- Supports the insulation under a hot oven chamber, one along each side wall of the cabinet, and carries the heater wiring.
- Datum: bench and front face. The side walls are 1 mm steel, 448 mm apart inside.
- The floor slab is 442 mm wide and lies with its underside at 85 mm height. The side slabs stand on it, so each ledge bears about 10 litres of light fibre board.
- Lengthwise, a fixed pan ends at 20 mm and the back panel's flange begins at 522 mm.
- Four heater ends come through the slab on each side, 166 mm from the centreline, at 82, 190, 298 and 406 mm from the front. The loom that feeds them runs below the slab and must be tied up near each one.
- Below the slab the space is dry and holds mains wiring.
- 800 a year.

This is a light shelf that also has to hold cables. A channel folded from laser-cut 1 mm DC01, open downward, does both. It is welded to the side wall and coated with it.

- The section is 24 mm wide and 18 mm high. One leg lies flat on the wall for welding, and the top gives the slab 19 mm of flat bearing.
- The inner leg stiffens the free edge. It also has 5 mm holes for cable ties, 53 mm behind each heater end. A tie passes through the hole and round the leg's lower edge, 4.5 mm below.
- The holes go through both legs, so the channel is symmetrical and one piece serves left and right.
- A length of 500 mm supports the slab over its whole depth and stops 2 mm short of the back panel's flange.

The model, in CadQuery:

```python
"""Ledge, drawn upside down: z = 0 is its top face, 85 mm above the bench, and z runs down from there.
y = 0 is its front end, 20 mm behind the cabinet's front face; x = 0 is the middle of its width."""

import cadquery as cq

SKIN = 1
RECESS_DEPTH = 18
SURROUND_T = 2
SLAB_Y = RECESS_DEPTH + SURROUND_T
LEDGE_W, LEDGE_H, LEDGE_L = 24, 18, 500
TIE_Y, TIE_D, TIE_DROP = (135, 243, 351, 459), 5, 11  # cable tie holes in the ledges


def channel(w, h, t, r=None):
    """Section of a sheet with two legs bent up at the inner radius r, one thickness if not given."""
    r = r or t
    ro = r + t
    x, xi = w / 2, w / 2 - t
    return (
        cq.Workplane("XZ")
        .moveTo(-x, h)
        .lineTo(-x, ro)
        .tangentArcPoint((ro, -ro))
        .lineTo(x - ro, 0)
        .tangentArcPoint((ro, ro))
        .lineTo(x, h)
        .lineTo(xi, h)
        .lineTo(xi, ro)
        .tangentArcPoint((-r, -r))
        .lineTo(r - xi, t)
        .tangentArcPoint((-r, r))
        .lineTo(-xi, h)
        .close()
    )


ledge = channel(LEDGE_W, LEDGE_H, SKIN).extrude(-LEDGE_L)
ties = (
    cq.Workplane("YZ")
    .pushPoints([(y - SLAB_Y, TIE_DROP) for y in TIE_Y])
    .circle(TIE_D / 2)
    .extrude(LEDGE_W, both=True)
)

result = ledge.cut(ties)
```
